- Holds the belt's return idler at the tip of an engraver's arm, tightens the belt, and stops the sliding head. One per machine, 10,000 a year.
- Datum: the idler's upright axis; distances run back along the arm.
- The arm is 20 mm wide and ends 8 mm back. Its underside lies 10 mm below the belt's middle and has M3 screw holes 12 and 25 mm back.
- The idler turns on an M5 bolt.
- Belt of 2 mm pitch; its ends can only be moved a whole tooth. Pull up to 36 N in each run.
- The head's 5 mm plate travels 11.5 to 16.5 mm in front of the arm's centre line. It must be stopped when its edge is 24 mm back, against 36 N.
- At that point a wheel under the arm reaches to 31 mm back.

The tab lies flat under the arm, so laser-cut acrylic does it without tooling. It is 20 mm wide like the arm, with a 10 mm radius round the idler bolt, and ends 30 mm back, at least 1 mm short of the wheel.

Thickness follows from the belt. Two runs pull 72 N, 12.5 mm above the tab's mid-plane: 900 N·mm. Beside the 5.3 mm bolt hole, 14.7 mm of width and 5 mm of thickness give 61 mm³, so about 15 MPa at the peak. Acrylic bears that in short spells.

The two screw slots allow 2 mm of slide. That takes up 4 mm of belt, two teeth, so there is always a setting between whole teeth.

A lug 7 mm long stands out 3.5 mm at the front edge, starting 24 mm back. It overlaps the head's plate by 2 mm and moves with the tab, so the wheel's clearance stays the same at every setting.

CAD program (OpenSCAD, mm):

```openscad
// Idler tab.

$fn = 96;

PLATE = 5;
HOLE_M3 = 3.6;
HOLE_M5 = 5.3;
CELL = 20;
IDLER_X = 315;
TAB_FROM = 285;
TAB_SCREWS_X = [290, 303];
TAB_SLIDE = 2;
LUG_X = [291, 298];
LUG_OUT = 3.5;
CORNER_R = 0.8;
eps = 0.01;

// rounds the outer and the inner corners
module rounded(r) {
    offset(r = -r) offset(r = 2 * r) offset(delta = -r) children();
}

module bar() {
    length = IDLER_X - TAB_FROM;
    intersection() {
        rounded(CORNER_R) {
            // runs on past the idler, so that only the far end is rounded
            translate([-length, -CELL / 2])
                square([length + CELL / 2, CELL]);
            // the lug that stops the head
            translate([LUG_X[0] - IDLER_X, -CELL / 2 - LUG_OUT])
                square([LUG_X[1] - LUG_X[0], LUG_OUT + eps]);
        }
        translate([-length - 1, -CELL])
            square([length + 1, 2 * CELL]);
    }
}

module slot(slide, d) {
    hull()
        for (x = [-slide / 2, slide / 2])
            translate([x, 0]) circle(d = d);
}

linear_extrude(height = PLATE)
    difference() {
        union() {
            bar();
            circle(d = CELL);
        }
        circle(d = HOLE_M5);
        // slots to tighten the belt
        for (x = TAB_SCREWS_X)
            translate([x - IDLER_X, 0]) slot(TAB_SLIDE, HOLE_M3);
    }
```
